- Holds the rear pivot of a gate ram away from the pillar. One per ram, 20,000 a year.
- One end is welded on site to a steel plate on the pillar. The pivot must stand at least 95 mm out from it.
- Pivot: a vertical 12 mm pin, the datum, through a fork on the ram. The fork's slot is 12.6 mm high and its bottom lies 24.5 mm from the pin's axis.
- Beside the fork, the ram's end comes within 23 mm of the pin's axis, out to 41 mm on either side.
- The ram swings 115° about the pin, from 3.6° beyond square across the bar, toward the weld, to about 20° past straight out.
- The ram pushes with up to 5,650 N and pulls with up to 4,750 N; worst when square across the bar.
- Outdoors, greased pin.

The fork's slot sets the thickness: 12 mm leaves 0.6 mm of play. Bright flat bar comes in that size and needs no machining on its faces, so the part is sawn and drilled. S355 welds well on site; zinc protects it until then. Round the weld the zinc must be ground off first, as it gives off harmful fumes and makes the seam porous; afterwards the bare steel is painted.

With a length of 120 mm and the pivot 13 mm from the end, the lever to the weld is 107 mm. Across a width of 40 mm the stress is 5,650 x 107 / (12 x 40² / 6) = 189 MPa, about half the yield.

Width and end distance also decide whether the fork can turn. The outer corner lies √(20² + 13²) = 23.9 mm from the pin, and the slot's bottom is at 24.5 mm, so it passes with 0.6 mm. Beside the fork only 0.4 mm remains at the bar's edge: 23 x cos 3.6° - 41 x sin 3.6° = 20.4 mm.

The pivot hole is reamed to 12 mm for the pin and has a 1 mm chamfer on one side. A second hole, 8.2 mm, lies 40 mm from the same end.

The model, in CadQuery:

```python
"""Rear bar. The origin is the middle of its underside; the pivot's axis is at X = -47, the welded end at X = 60."""

import cadquery as cq

REAR_PIN_D = 12
BAR_L, BAR_W, BAR_T, BAR_PIVOT, BAR_HOLE_AT, BAR_HOLE_D = 120, 40, 12, 13, 40, 8.2
PIVOT_LEAD, HOLE_LEAD = 1, 0.5

result = (
    cq.Workplane("XY")
    .box(BAR_L, BAR_W, BAR_T, centered=(True, True, False))
    .faces(">Z")
    .workplane(origin=(0, 0, 0))
    # rear pivot
    .pushPoints([(BAR_PIVOT - BAR_L / 2, 0)])
    .cskHole(REAR_PIN_D, REAR_PIN_D + 2 * PIVOT_LEAD, 90)
    # second hole
    .pushPoints([(BAR_HOLE_AT - BAR_L / 2, 0)])
    .cskHole(BAR_HOLE_D, BAR_HOLE_D + 2 * HOLE_LEAD, 90)
)
```
